The quadcopter needs a cover that gives it a face and closes the top of its body. All sizes are in mm from the floor midway between the rotors; the nose points to −y.

The body below is domed, with its crown at about z 24 in front, rising to about z 26 near y 17, and has an opening up to 23 wide that runs from the nose back to about y 8. Under each eye the opening's edge is cut back to a line through (±9.8, −17), (±10.5, −15.5) and (±11.5, −11.5), where the cover's wall can key into the body's 0.9 wall. Leads stand up through it to z 24.3 near y −11. A bar across the opening has its top at z 23.3. From under it, two 1.4 x 4 screws come up at (±3.5, 0) with their heads at z 22.4. The lower body has a notch at the nose, 2.1 wide, from z 15.6 down to 11.45, that can locate the cover.

Two lamps at (±5, −14.6, 15.6) should light a coloured eye on each side, facing 45 degrees outward. Each eye is a red lens, a separate piece that is glued into the cover from inside. Propellers sweep circles of radius 24.5 about (±33.6, ±33.6). Keep below z 30. It has to survive falls from a desk. Yearly need: 20,000.

Two screws only 7 mm apart hold the nose poorly against a sideways knock, so a tab 1.8 mm wide runs down from the rim into the body's notch and locates it there.

The piece is moulded in ABS with a 1.1 mm wall. Its roof is two slopes that meet in a ridge at z 28.3, which clears the leads. The plan is a drop, about 25 mm wide at most, that narrows to the tail and stays outside the propellers' circles. The rim is cut to the body's domes and sits down on them along both sides; the tail overhangs.

Two bosses, 2.9 mm across, end on the bar at z 23.3. Their 1.1 mm pilots stop at z 26.9, above the screw tips at 26.4, and leave about 0.6 mm of roof, so nothing breaks through.

The eye openings face 45 degrees outward. They can't be drawn with the main mould, so each has its own slide. A narrow land above each eye avoids a knife edge in the plastic.

CAD program (CadQuery, mm):

```python
"""Canopy."""

import math
import cadquery as cq

SEAM = 15.6  # height at which the shells part
CANOPY_WALL = 1.1
THIN = 0.7  # how far the canopy's keys reach into the body's domes
PLAY = 0.1  # a side, between mouldings that are laid together
DRAFT_ANGLE = 1.5
DRAFT = math.tan(math.radians(DRAFT_ANGLE))
CHEEK = (16.3, -18.9, -8, 10, (3.4, 2.2), 23.6, (8, 10, 5), 2.6, 0.04)
HAUNCH = (15, -4.5, 7, 20.1, (3.6, 4), 24.6, (9, 9, 3), 3, 0.14)
FLANK = [(0, -22.5, 22.6, 0.9), (4.4, -21.7, 22.1, 0.9), (8.2, -19.5, 21.3, 0.9), (11.1, -16.1, 21.5, 0.9), (12.6, -11.7, 22.5, 0.9),
         (12.8, -6.5, 23.6, 0.85), (11.8, -1, 24.6, 0.7), (10, 4.6, 25.4, 0.5), (7.6, 10.6, 26, 0.3), (4.8, 17.6, 26.5, 0.15), (2.2, 25.3, 27, 0.1)]
ROOF = [(-24, 21.3, 0.016), (-19, 24.7, 0.016), (-14, 26.8, 0.015), (-9, 27.9, 0.014), (-4, 28.3, 0.012), (1, 28.3, 0.009),
        (6, 28.1, 0.006), (11, 27.8, 0.004), (16, 27.6, 0.003), (21, 27.6, 0.003), (26, 27.7, 0.003)]
ROOF_PITCH, SHOULDER, TAIL_UNDER = 0.16, 1, 22.6
NOSE_TAB_WIDE, NOSE_TAB_END = 1.8, 11.6
KEY, KEY_UNDER = [(9.8, -17), (10.5, -15.5), (11.5, -11.5)], 19.6  # under each eye the canopy's wall keys into the edge of the body's opening
BRIDGE_Y = 0
BRIDGE_TOP = 23.3
CANOPY_SCREWS = [(-3.5, BRIDGE_Y), (3.5, BRIDGE_Y)]
EYE_AT, EYE_DEEP = (6.5, -18.2, 22.3), 4.2
EYE = [(9, 1.3, 0.4), (-3.7, 1.1, 1.2), (-4.7, -0.2, 0.9), (-2.4, -2.2, 1.1)]  # corners and their radii, seen square to the eye
BROW = [(-3.1, -1.55), (2, -0.65), (6.2, -1.15)]  # a land in place of a knife edge over the eye: along it and in depth
PILOT = 1.1
BOSS = 2.9
CANOPY_HOLE_TOP = 26.9


def post(x, y, d, z0, z1, draft=1.0):
    """A round boss or hole, d across at z0, that narrows toward z1."""
    plane = cq.Plane((x, y, z0), (0.6, 0.8, 0), (0, 0, z1 - z0))
    height = abs(z1 - z0)
    return cq.Solid.makeCone(d / 2, d / 2 - height * math.tan(math.radians(draft)), height).moved(cq.Location(plane))


def ring(z, half, front, waist, rear, full, tilt=0.0):
    """An outline of a dome, at height z where it is widest."""
    points = []
    for k in range(24):
        c, s = -math.sin(k * math.pi / 12), math.cos(k * math.pi / 12)
        n = full[s > 0]
        r = (abs(c) ** n + abs(s) ** n) ** (-1 / n)
        back = (rear - waist if s > 0 else waist - front) * r * s
        points.append(cq.Vector(half * r * c, waist + back, z + tilt * back))
    return cq.Wire.assembleEdges([cq.Edge.makeSpline(points, periodic=True, parameters=list(range(25)))])


def dome(sizes, inset=0.0):
    """A body that stands on the seam, or hangs from it; inset gives a face inside its wall."""
    half, front, waist, rear, plan, crown, rounding, n, tilt = sizes
    rings = []
    for k in range(11):
        c, s = math.cos(math.radians(8.4 * k)), math.sin(math.radians(8.4 * k))
        r = (c ** n + s ** n) ** (-1 / n)
        rise = (abs(crown - SEAM) - inset) * r * s
        side, fore, aft = (inset + (width - inset) * (1 - r * c) + DRAFT * rise for width in rounding)
        widest = waist + fore - (fore + aft) * (waist - front) / (rear - front)
        z = SEAM + math.copysign(rise, crown - SEAM) + tilt * r * s * (widest - waist)
        rings.append(ring(z, half - side, front + fore, widest, rear - aft, plan, tilt * r * s))
    return cq.Solid.makeLoft(rings)


def flank(z, inset):
    """The canopy's drop-shaped outline at height z."""
    rows = [(-x, *rest) for x, *rest in FLANK[:0:-1]] + FLANK
    points = []
    for i, (x, y, knee, lean) in enumerate(rows):
        before, after = rows[max(i - 1, 0)], rows[min(i + 1, len(rows) - 1)]
        inward = cq.Vector(before[1] - after[1], after[0] - before[0], 0).normalized()
        bend = math.hypot(z - knee, 1.2)
        step = DRAFT * (z - SEAM) + lean * (bend + z - knee) / 2 + inset * math.hypot(1, lean * (1 + (z - knee) / bend) / 2)
        end = (inset + DRAFT * (z - SEAM)) * (i in (0, len(rows) - 1))
        points.append(cq.Vector(x, y - end, z) + inward * step)
    return cq.Wire.assembleEdges([
        cq.Edge.makeSpline(points, parameters=list(range(len(rows)))),
        cq.Edge.makeLine(points[-1], points[0]),
    ])


def canopy_skin(inset=0.0):
    """The flank under a roof of two slopes that meet in a ridge."""
    gables = []
    for i, (y, ridge, crown) in enumerate(ROOF):
        before, after = ROOF[max(i - 1, 0)], ROOF[min(i + 1, len(ROOF) - 1)]
        fall = (after[1] - before[1]) / (after[0] - before[0])
        height = lambda x: ridge - ROOF_PITCH * x - crown * x * x - inset * math.hypot(1, fall, ROOF_PITCH + 2 * crown * x)
        slopes = [[cq.Vector(side * x, y, height(x)) for x in (0, 7, 14)] for side in (-1, 1)]
        walls = cq.Wire.makePolygon([slopes[0][2], cq.Vector(-14, y, 10), cq.Vector(14, y, 10), slopes[1][2]])
        gables.append(cq.Wire.assembleEdges([*(cq.Edge.makeSpline(s, parameters=[0, 1, 2]) for s in slopes), *walls.Edges()]))
    flanks = cq.Solid.makeLoft([flank(SEAM + 1.5 * k, inset) for k in range(10)])
    skin = cq.Workplane(obj=flanks).intersect(cq.Workplane(obj=cq.Solid.makeLoft(gables)))
    if inset:
        return skin
    return skin.edges().filter(lambda e: e.Length() > 30 and abs(e.positionAt(0.5).x) > 5).fillet(SHOULDER)


def keyway():
    return (
        cq.Workplane("XY", origin=(0, 0, KEY_UNDER))
        .polyline(KEY + [(-x, y) for x, y in KEY[::-1]])
        .close()
        .offset2D(-PLAY)
        .extrude(12)
        .val()
    )


def canopy_seat():
    """What the canopy's rim stands on: the upper shell's domes, and air under the tail."""
    under_tail = cq.Solid.makeBox(16, 16, TAIL_UNDER - SEAM, cq.Vector(-8, 14, SEAM))
    seat = dome(CHEEK).fuse(dome(HAUNCH)).fuse(under_tail)
    return seat.cut(keyway().cut(dome(CHEEK, THIN)), *canopy_bosses())


def nose_tab_way():
    return (
        cq.Workplane("XY", origin=(0, -23.9, NOSE_TAB_END))
        .box(NOSE_TAB_WIDE, 3, SEAM - NOSE_TAB_END, centered=(True, False, False))
        .edges("|Y and <Z")
        .fillet(0.5)
    )


def eye_location():
    return cq.Location(cq.Plane(EYE_AT, (1, 1, 0), (1, -1, 0)))


def eyes(z0, z1):
    """The eyes' outlines as prisms, each along its own z."""
    prism = cq.Workplane("XY", origin=(0, 0, z0)).polyline([(u, v) for u, v, _ in EYE]).close().extrude(z1 - z0)
    for u, v, radius in EYE:
        prism = prism.edges(cq.selectors.NearestToPointSelector((u, v, (z0 + z1) / 2))).fillet(radius)
    return cq.Workplane(obj=prism.val().moved(eye_location())).mirror("YZ", union=True)


def brows():
    """The steps over the eyes, in place."""
    step = (
        cq.Workplane("XZ", origin=(0, EYE[1][1] - 0.15, 0))
        .moveTo(*BROW[0])
        .threePointArc(BROW[1], BROW[2])
        .lineTo(BROW[2][0], 2)
        .lineTo(BROW[0][0], 2)
        .close()
        .extrude(-1.5)
    )
    return cq.Workplane(obj=step.val().moved(eye_location())).mirror("YZ", union=True)


def canopy_bosses():
    return [post(x, y, BOSS + 0.15, 28, BRIDGE_TOP) for x, y in CANOPY_SCREWS]


def canopy_pilots():
    return [post(x, y, PILOT, BRIDGE_TOP, CANOPY_HOLE_TOP, 0.3) for x, y in CANOPY_SCREWS]


def nose_tab():
    wall = cq.Solid.extrudeLinear(flank(SEAM, 0.03), [flank(SEAM, CANOPY_WALL - 0.03)], cq.Vector(0, 0, -5))
    return cq.Workplane(obj=wall).intersect(nose_tab_way())


result = (
    canopy_skin()
    .cut(canopy_skin(CANOPY_WALL).cut(cq.Compound.makeCompound(canopy_bosses())))
    .cut(cq.Workplane(obj=canopy_seat()))
    .cut(cq.Compound.makeCompound(canopy_pilots()))
    .union(nose_tab())
    .cut(eyes(-EYE_DEEP, 3))
    .cut(brows())
)
```
